This carriage draws a sealing plate and its counter plate along a vacuum valve's channel, 135 × 22 mm, then runs 10.5 mm further to lock them. Datum: its centre, x toward closing.

The plates rest 4.1 mm either side of mid-plane. Between them it carries stacked pairs of 6 mm balls at (22.5, ±17), (−7, ±34) and (−32, ±17).

These halt with the plates while it runs on: a stop 15 mm wide from x = −5.5, whose 8 mm nose meets the channel's end wall at x = 59.5, two central cross straps of 38 × 6 mm, and two leaf springs 24 mm wide, 3 mm apart, ending at x = 44.

A stem fork with a 4.2 mm gap pushes a 5 mm pin at (−69, 9) with 1,374 N. Rollers of 21.2 mm run on the wide walls and 12 mm on the narrow ones, four each; axle seats are 4.03 × 7 mm. Keep 2 mm off the narrow walls' mid-height weld.

1e-10 mbar, ungreased, 200 °C; 1,000 a year.

Between the resting plates there is 8.2 mm, so the carriage is 8 mm thick, in 316L. Rolled 8 mm plate can come thicker than that gap, so a laser cuts the outline from 10 mm plate, and milling brings both faces to 8 mm and adds the recesses and holes. The balls sit in 6.1 mm holes and stand out 2 mm on each side.

- **Lost motion:** the central window is 18.5 mm long, so the 6 mm straps can lag 10.5 mm with 1 mm spare at each end.
- **Ledge:** recesses leave 2.8 mm between the leaf springs, which slide on it with 0.1 mm play each. Their end wall at x = 44 pulls the pack open.
- **Tail:** thinned to 3.8 mm for the fork. The pin presses on it with 1,374/(5 × 3.8) = 72 MPa.
- **Side rollers:** the push is 9 mm off centre. Set 84 mm apart on ears, they take 1,374 × 9/84 = 147 N.
- **Ears:** 129.5 mm across, 2.75 mm off the weld with the carriage centred. The off-centre push takes up the side rollers' 0.6 mm play and leaves about 2.1 mm. Ears 131 mm across would keep only about 1.4 mm, 0.6 mm too little.
- **Axle heads:** those of the wide-wall rollers end 2 mm off the weld with the carriage centred, so the same play brings them too near. The axle's designer is asked to thin the heads by 0.75 mm, from 1.2 to 0.45 mm, which brings them level with the ears.
- **Vents:** the four blind axle holes run into 6 mm cross holes, so no gas is trapped.

The model, in build123d:

```python
"""Carriage."""

from build123d import *

BODY_W = 140
BODY_END = 71
WALL = 2.5
INSIDE_W = BODY_W - 2 * WALL
END_T = 11.5
END_X = BODY_END - END_T
LOCK, LOCK_SPARE = 10.5, 1
NOSE = END_X
BALL_D = 6
BALLS = [(x, s * y) for x, y in ((22.5, 17), (-7, 34), (-32, 17)) for s in (1, -1)]
CARRIAGE_L, CARRIAGE_W, CARRIAGE_T = 2 * (NOSE - LOCK - LOCK_SPARE), 120, 8
TAIL_W, TAIL_T, TAIL_X = 11, 3.8, -62.5
PIN_X = -69
PIN_D = 5
STRAP_L = 38
STRAP_W = 6
NOSE_W = 8
STOP_W = 15
STOP_T = 3
LUG_X = 5.5
PLAY = 0.3
LEAF_W = 24
LEAF_END = 44
LEDGE_T, LEDGE_FROM = STOP_T - 0.2, -3
ROLLER_X = 24
AXLE_D = 4
AXLE_DEPTH = 10
AXLE_VENT_D = 6
SIDE_ROLLER_D, SIDE_PLAY, SEAM_ROOM = 12, 0.6, 2.75  # with the carriage centred, its ears end SEAM_ROOM short of the narrow walls' weld, and still 2 with SIDE_PLAY taken up
SIDE_X, SIDE_Y = (CARRIAGE_L - SIDE_ROLLER_D) / 2, (INSIDE_W - SIDE_ROLLER_D) / 2 - SIDE_PLAY
STEM_Y = 9
FLIP = Rot(180, 0, 0)


def carriage_plan():
    with BuildSketch() as s:
        RectangleRounded(CARRIAGE_L, CARRIAGE_W, 5)
        with GridLocations(2 * SIDE_X, 0, 2, 1):  # ears for the side rollers
            RectangleRounded(SIDE_ROLLER_D, INSIDE_W - 2 * SEAM_ROOM, 3)
        SlotCenterPoint((-CARRIAGE_L / 2, STEM_Y), (PIN_X, STEM_Y), TAIL_W)
        fillet(s.vertices().sort_by_distance((-CARRIAGE_L / 2, STEM_Y))[:2], 5)
        with Locations((LEAF_END, 0)):  # way for the spring stop and its nose
            Rectangle(LEAF_END + LUG_X + LOCK + LOCK_SPARE, STOP_W + PLAY, align=(Align.MAX, Align.CENTER), mode=Mode.SUBTRACT)
            Rectangle(LEAF_END, NOSE_W + 2 * PLAY, mode=Mode.SUBTRACT)
        with Locations((-LOCK / 2, 0)):  # window for the straps
            RectangleRounded(STRAP_W + LOCK + 2 * LOCK_SPARE, STRAP_L + 2, 2, mode=Mode.SUBTRACT)
    return s.sketch


def ledge_plan():
    """The springs' roots slide on this ledge, and its end wall draws the pack open."""
    with BuildSketch() as s:
        with Locations((LEDGE_FROM, 0)):
            RectangleRounded(LEAF_END - LEDGE_FROM, LEAF_W + 2 * PLAY, 3.5, align=(Align.MIN, Align.CENTER))
    return s.sketch


AXLES = [Pos(x, s * CARRIAGE_W / 2) * Rot(-90 * s, 0, 0) for s in (1, -1) for x in (ROLLER_X, -ROLLER_X)]
SIDE_AXLES = [Pos(x, y, CARRIAGE_T / 2) for y in (SIDE_Y, -SIDE_Y) for x in (SIDE_X, -SIDE_X)]
AXLE_VENTS = [(x, s * (CARRIAGE_W / 2 - AXLE_DEPTH)) for s in (1, -1) for x in (ROLLER_X, -ROLLER_X)]

with BuildPart() as p:
    extrude(carriage_plan(), CARRIAGE_T / 2, both=True)
    with BuildSketch(Plane.XY.offset(LEDGE_T / 2), Plane(FLIP).offset(LEDGE_T / 2)):
        add(ledge_plan())
    extrude(amount=CARRIAGE_T, mode=Mode.SUBTRACT)
    with Locations(*BALLS):
        Hole(BALL_D / 2 + 0.05)
    with Locations((TAIL_X, STEM_Y)), Locations(Pos(), FLIP), Locations((0, 0, TAIL_T / 2)):
        Box(2 * TAIL_W, 2 * TAIL_W, CARRIAGE_T, align=(Align.MAX, Align.CENTER, Align.MIN), mode=Mode.SUBTRACT)
    with Locations((PIN_X, STEM_Y)):
        Hole(PIN_D / 2)
    with Locations(*AXLE_VENTS):
        Hole(AXLE_VENT_D / 2)
    with Locations(*AXLES, *SIDE_AXLES):
        Hole(AXLE_D / 2, AXLE_DEPTH)

result = p.part
```
